This part ties a lifting eye to the left shoulder of a 16.2 kg humanoid, which may be caught on that one eye at 5 g, or 795 N upward. Measured from the eye's axis, two M4 bolts stand 17 mm toward the robot's middle, one 19 mm forward and one 50 mm back, and run down to a steel bar in the frame. The part is let into a nylon deck 13 mm thick, whose edge is 7 mm outboard of the eye and whose neck recess starts 55 mm inboard; the eye has an M6 shank 9 mm long, bolt heads may not stand above the deck, and the yearly need is three.

The eye stands outside both bolts, so a pull tries to tip the plate. I give it a tongue that reaches 45 mm inboard of the eye and presses on the deck. The bolts then share 795 × 45 / 28 = 1,280 N. The front one takes about 930 N of it, or 105 MPa in an M4.

An M6 thread under shock doesn't belong in nylon, so the plate is 6061-T6, 8 mm thick. That gives the eye a full 8 mm of thread. At the tongue's root, 42 mm wide, the bending stress is about 23 MPa.

The outline is flat, so it is laser-cut, then drilled and tapped. Counterbores leave 3.5 mm under the bolt heads and sink them below the surface. The plate is anodised black.

The model, in OpenSCAD:

```openscad
// Eye plate left.
//
// The origin lies midway between the robot's hips: x to its left, y to the back, z up.
// The eye's axis stands at x = 87, y = -20, and the plate's top at z = 323.

$fn = 96;

EPS = 0.01;
CLEAR = 4.5;    // M4
HEAD_ROOM = 8;  // M4
SEAM = 0.5;
BACK_Y = 44;
DECK_Z = 310;
DECK_TOP = 323;
DECK_PLAN = [[31, -65], [94, -36], [94, 30], [80, BACK_Y]];
DECK_SCREWS = [[70, -39], [70, 30]];
DECK_SEAT = 8.5;
EYE_AT = [87, -20];
EYE_PLATE = [
    [42, -28], [63, -48], [DECK_PLAN[1][0], -34, 1], [DECK_PLAN[1][0], -6, 1],
    [88, -3], [80, 36], [63, 36], [63, -6], [42, -12]
];
EYE_PLATE_THICK = 8;
DECK_HOLES = [for (p = DECK_SCREWS) [p[0], p[1], DECK_Z]];
EYE = [EYE_AT[0], EYE_AT[1], DECK_TOP];

function xy(p) = [p[0], p[1]];
function unit(v) = v / norm(v);

// The arc of radius r that rounds corner p between its neighbours a and b.
function corner(a, p, b, r) =
    let (
        u = unit(a - p),
        v = unit(b - p),
        half = acos(u * v) / 2,
        c = p + unit(u + v) * r / sin(half),
        t = p + u * r / tan(half) - c,
        start = atan2(t[1], t[0]),
        sweep = -sign(cross(u, v)) * (180 - 2 * half),
        steps = ceil($fn * abs(sweep) / 360)
    )
    [for (i = [0:steps]) c + r * [cos(start + sweep * i / steps), sin(start + sweep * i / steps)]];

// A flat figure through corners [u, v] or [u, v, radius].
module outline(points, radius) {
    n = len(points);
    polygon([
        for (i = [0:n - 1])
            let (p = points[i], r = len(p) > 2 ? p[2] : radius)
            each corner(xy(points[(i + n - 1) % n]), xy(p), xy(points[(i + 1) % n]), r)
    ]);
}

module holes(places, d, z0, z1) {
    for (p = places)
        translate(p + [0, 0, z0])
            cylinder(d = d, h = z1 - z0);
}

// Clearance holes through a seat, with room for the heads above it.
module screw_holes(places, seat, room) {
    holes(places, CLEAR, -SEAM, seat + SEAM);
    holes(places, HEAD_ROOM, seat, seat + room);
}

// The eye stands outside the two screws; the plate's heel takes the moment.
module eye_plate_left() {
    difference() {
        translate([0, 0, DECK_TOP - EYE_PLATE_THICK])
            linear_extrude(EYE_PLATE_THICK)
                outline(EYE_PLATE, radius = 3);
        holes([EYE], 6, -EYE_PLATE_THICK - EPS, EPS);
        screw_holes(DECK_HOLES, DECK_SEAT, 5);
    }
}

eye_plate_left();
```
